Each hip of a white desktop robot has a plain round ABS cap, 22 mm across, that turns with the leg. Pupils should see from across a desk how far the hip has turned, so the cap gets a raised yellow mark. It must stay on for the robot's life and survive being rubbed and knocked.

The cap's top is flat and 1.2 mm thick. It has two through holes, 2 mm in diameter, on one line through the centre, at +5.7 mm and −3.3 mm. On the side of the +5.7 mm hole, over 82° centred on that line, the cap's rim is set back to 10.3 mm from the centre. Beneath the top there is 1.8 mm of space; the nearest screw heads leave 0.2 mm of it, but none lies under the holes. Nothing passes within 10 mm above the cap. We need 6,000 a year.

A separate piece in coloured ABS keeps its colour when rubbed, which paint wouldn't, and it cements well to a cap of the same plastic. It is injection moulded.

The bar is 17.6 mm long, 4.8 mm wide and 2 mm high, so it nearly spans the cap and throws a clear edge. It is centred 1.2 mm off the axis, midway between the two holes. One end thus lies 10 mm from the axis, and its corners stay 0.15 mm inside the set-back rim. A bar of 18.4 mm would jut 0.1 mm over that rim, 0.25 mm at its corners, where a fingernail or a knock can catch it. The sides have 1° of draft and the top edge a 0.3 mm bevel, which is kinder to fingers.

Two pegs set its direction without a jig. At 1.9 mm they leave 0.1 mm in the holes for cement, and at 1.8 mm long they pass the 1.2 mm roof and show 0.6 mm behind it. Their tips are tapered to find the holes.

CAD program (build123d, mm):

```python
"""Cap bar."""

import math
from build123d import *

DRAFT = 1
GLUE_GAP = 0.1
CAP_WALL = 1.2
BAR, BAR_SHIFT = (17.6, 4.8, 2), 1.2  # the corners stay inside the cap's set-back rim
BAR_PEG_D, BAR_PEG_PITCH = 2, 9


def lean(height, angle=DRAFT):
    return abs(height) * math.tan(math.radians(angle))


def oblong(w, h, r, x=0, y=0):
    return [(x + i * w / 2, y + j * h / 2, r) for i, j in ((-1, -1), (1, -1), (1, 1), (-1, 1))]


def outline(corners, z=0, inset=0):
    """A sketch at height z with rounded corners, its sides moved inward by inset: one number, or one for each side."""
    count = len(corners)
    insets = inset if isinstance(inset, list) else [inset] * count
    points = [Vector(c[0], c[1], z) for c in corners]
    ways = [(points[(k + 1) % count] - p).normalized() for k, p in enumerate(points)]
    bends = []
    for k, point in enumerate(points):
        before, after = ways[k - 1], ways[k]
        turn = math.atan2(before.cross(after).Z, before.dot(after))
        point += (after * insets[k - 1] - before * insets[k]) / math.sin(turn)
        r = corners[k][2] and max(corners[k][2] - math.copysign(1, turn) * (insets[k - 1] + insets[k]) / 2, 0.3)
        reach, bulge = r * math.tan(abs(turn) / 2), r / math.cos(turn / 2) - r
        bends.append((point - before * reach, point + (after - before).normalized() * bulge, point + after * reach))
    edges = []
    for (start, middle, end), following in zip(bends, bends[1:] + bends[:1]):
        if (end - start).length > 1e-5:
            edges.append(Edge.make_three_point_arc(start, middle, end))
        if (following[0] - end).length > 1e-5:
            edges.append(Edge.make_line(end, following[0]))
    return Face(Wire(edges))


def drafted(corners, z0, z1, inset=0, edge=0, angle=DRAFT):
    """The sections of a wall that leans inward from z0 to z1, and ends in a bevel of that width."""
    top = inset + lean(z1 - z0, angle)
    if not edge:
        return [outline(corners, z0, inset), outline(corners, z1, top)]
    return [outline(corners, z0, inset), outline(corners, z1 - math.copysign(edge, z1 - z0), top), outline(corners, z1, top + edge)]


def half_section(points):
    """A sketch to revolve about Z, from (radius, z) or (radius, z, fillet)."""
    return Plane.XZ * outline([(*p, 0)[:3] for p in points])


def peg(d, length, at, z=0):
    """The section and the axis of a peg with a lead-in, which points down from height z."""
    return Pos(*at, z) * half_section([(0, -length), (d / 2 - 0.25, -length), (d / 2, 0.4 - length), (d / 2, 0), (0, 0)]), Axis((*at, 0), (0, 0, 1))


BAR_PEGS = [(BAR_SHIFT + way * BAR_PEG_PITCH / 2, 0) for way in (1, -1)]

length, width, height = BAR
with BuildPart() as bar:
    loft(drafted(oblong(length, width, 0.7, BAR_SHIFT), 0, height, edge=0.3), ruled=True)
    for at in BAR_PEGS:
        revolve(*peg(BAR_PEG_D - GLUE_GAP, CAP_WALL + 0.6, at))

result = bar.part
```
